Needed: a holder for the USB socket of a gamepad receiver, on the lid of a robot's electronics box. The receiver must stand clear of the surrounding metal, pointing to the rear. Datum: the socket's front face, its centre line and the lid's upper face.

- Socket: centre 45 mm above the lid; flange 38 x 13 mm with two M3 threads 29 mm apart. Socket and lead lie ahead of the face.
- Receiver: case 17 x 8 mm, pushed in from behind until its end meets the socket's face, with up to 35 N.
- Lid: two M4 threads, 13 mm to each side, 15 mm behind the face.
- The deck's underside is 80 mm above the lid. A neighbouring bracket begins 24 mm from the centre line.
- One per robot, 200 a year, indoors.

The socket and its lead hang over the front side, so the foot and its screws lie on the rear side, where a screwdriver reaches them. A simple angle is enough: 2 mm 5052, cut by laser and folded once, 42 mm wide and 56 mm high, with a 25 mm foot.

At the fold the push makes 35 N x 43 mm = 1,505 N mm. Over 28 mm³ that is 54 MPa, well below yield.

The receiver's case has to pass through the sheet to reach the socket. The window is therefore 19 x 10 mm, 1 mm larger than the case on every side. The socket is screwed to the front face through two 3.4 mm holes beside it. The free corners have a 3 mm radius, and tumbling takes the sharpness off the rest before the powder coat.

The part in CadQuery (millimetres):

```python
"""Receiver bracket, in its place on the robot.

x is the robot's left, y its rear, z up; the origin is on the floor under the front axle.
The lid's upper face is at z = TOP_Z, the socket's front face at y = RECEIVER_Y and its centre line at x = RECEIVER_X.
"""

import cadquery as cq

SIDES = (1, -1)  # left, right
CLEAR = {3: 3.4, 4: 4.5, 5: 5.5, 6: 6.6, 8: 9}
SHEET = 2
TOP_Z = 221
RECEIVER_X, RECEIVER_Y, RECEIVER_Z = -76, 378, TOP_Z + 45  # the mouth of the socket
RECEIVER_BRACKET = (42, 56, 25)  # width, height and foot
RECEIVER_SCREWS = [(RECEIVER_X + s * 13, RECEIVER_Y + 15) for s in SIDES]
USB_WINDOW = (19, 10)
USB_SCREWS = [(s * 14.5, 0) for s in SIDES]
USB_FACE = cq.Plane((RECEIVER_X, RECEIVER_Y, RECEIVER_Z), (1, 0, 0), (0, 1, 0))


width, height, foot = RECEIVER_BRACKET
bracket = (
    cq.Workplane("YZ", origin=(RECEIVER_X - width / 2, RECEIVER_Y, TOP_Z))
    .polyline([(0, 0), (foot, 0), (foot, SHEET), (SHEET, SHEET), (SHEET, height), (0, height)])
    .close()
    .extrude(width)
    .edges(cq.selectors.NearestToPointSelector((RECEIVER_X, RECEIVER_Y, TOP_Z)))
    .fillet(2 * SHEET)
    .edges(cq.selectors.NearestToPointSelector((RECEIVER_X, RECEIVER_Y + SHEET, TOP_Z + SHEET)))
    .fillet(SHEET)
    .edges("(|Y and >Z) or (|Z and >Y)")
    .fillet(3)
)

window = cq.Workplane(USB_FACE).placeSketch(cq.Sketch().rect(*USB_WINDOW).vertices().fillet(1)).extrude(SHEET)
usb_holes = cq.Workplane(USB_FACE).pushPoints(USB_SCREWS).circle(CLEAR[3] / 2).extrude(SHEET)
foot_holes = (
    cq.Workplane("XY", origin=(0, 0, TOP_Z)).pushPoints(RECEIVER_SCREWS).circle(CLEAR[4] / 2).extrude(SHEET)
)

result = bracket.cut(window).cut(usb_holes).cut(foot_holes)
```
